Design the finger surface of a focus wheel for binoculars, 60,000 a year. Only the top of the wheel shows, through a window in the cover, and one fingertip rolls it, sometimes wet or in the cold (-10 to 50 °C).

It surrounds a finished acetal core. With z in mm from the core's front face:
- front cap: 13.6 across, z 0–1.8, stays visible
- shank: 11.2 across at z 1.8, 10.9 at z 16.5
- four keys on the shank, z 1.8–14.5, 2 wide and 0.7 proud
- hub: 9.0 to 8.8 across, z 16.5–20.8; its end face must stay free

Room: 18 across, but only 16 beyond z 20. Fixed walls stand at z 0 and z 21.1.

Load: a user may force the wheel against its stop with 0.2 N m. The grip must not slip on the core.

A wet fingertip needs a soft surface, and little bonds well to acetal. I mould TPE straight over the core and let the four keys carry the torque: 200 N mm at about 6 mm radius, over four flanks of some 8 mm² each, is about 1 MPa.

The sleeve is 15 mm across and runs from the cap to z 20.2, which leaves the hub's end free. That gives 1.9 mm of rubber over the shank and 1.2 mm over the keys. The rear edge is rounded by 1 mm, where the room narrows.

Twelve ribs run lengthwise, across the finger's stroke. Each is 2.2 mm wide, 15.5 mm long and only 0.4 mm high, with flanks sloped 25°, so the soft part releases from two mould halves that open square to the axis. They end before z 20, clear of the narrow room.

The model, in CadQuery:

```python
"""Wheel grip. Moulded over the core."""

import cadquery as cq

DRAFT = 1
FRAME_Y1 = 70.8
REAR_WALL = 5.3
REAR_WALL_Y = FRAME_Y1 - REAR_WALL
WHEEL_Y = 44.4
WHEEL_GAP = 0.3
WHEEL_L = REAR_WALL_Y - WHEEL_GAP - WHEEL_Y
CAP_L = 1.8
CORE_D = 11.2
HUB_D = 8.8
NUT_L = 14.5
GRIP_R, GRIP_L, GRIP_RIBS, GRIP_RIB_W, GRIP_RIB_L, GRIP_RIB_H = 7.5, 18.4, 12, 2.2, 15.5, 0.4


def wheel_blank():
    """The wheel core's outside above the end cap: a shank with four keys for the grip, and a hub."""
    step = NUT_L + 2
    body = (
        cq.Workplane("XZ")
        .polyline([(0, CAP_L), (CORE_D / 2, CAP_L), ((CORE_D - 0.3) / 2, step),
                   ((HUB_D + 0.2) / 2, step), (HUB_D / 2, WHEEL_L), (0, WHEEL_L)])
        .close()
        .revolve(360, (0, 0, 0), (0, 1, 0))
        # the inner corner between shank and hub
        .edges(cq.selectors.RadiusNthSelector(1))
        .fillet(0.5)
    )
    keys = (
        cq.Workplane("XY", origin=(0, 0, CAP_L))
        .polarArray(CORE_D / 2, 0, 360, 4)
        .rect(1.4, 2)
        .extrude(NUT_L - CAP_L, taper=DRAFT)
    )
    return body.union(keys)


core = wheel_blank()
grip = (
    cq.Workplane("XY", origin=(0, 0, CAP_L))
    .circle(GRIP_R)
    .extrude(GRIP_L)
    .faces("<Z").edges().fillet(0.4)
    .faces(">Z").edges().fillet(1)
)
rib = (
    cq.Workplane("YZ", origin=(GRIP_R - 0.2, 0, CAP_L + GRIP_L / 2))
    .slot2D(GRIP_RIB_L, GRIP_RIB_W, 90)
    .extrude(GRIP_RIB_H + 0.2, taper=25)
)
for i in range(GRIP_RIBS):
    grip = grip.union(rib.rotate((0, 0, 0), (0, 0, 1), i * 360 / GRIP_RIBS))

result = grip.cut(core)
```
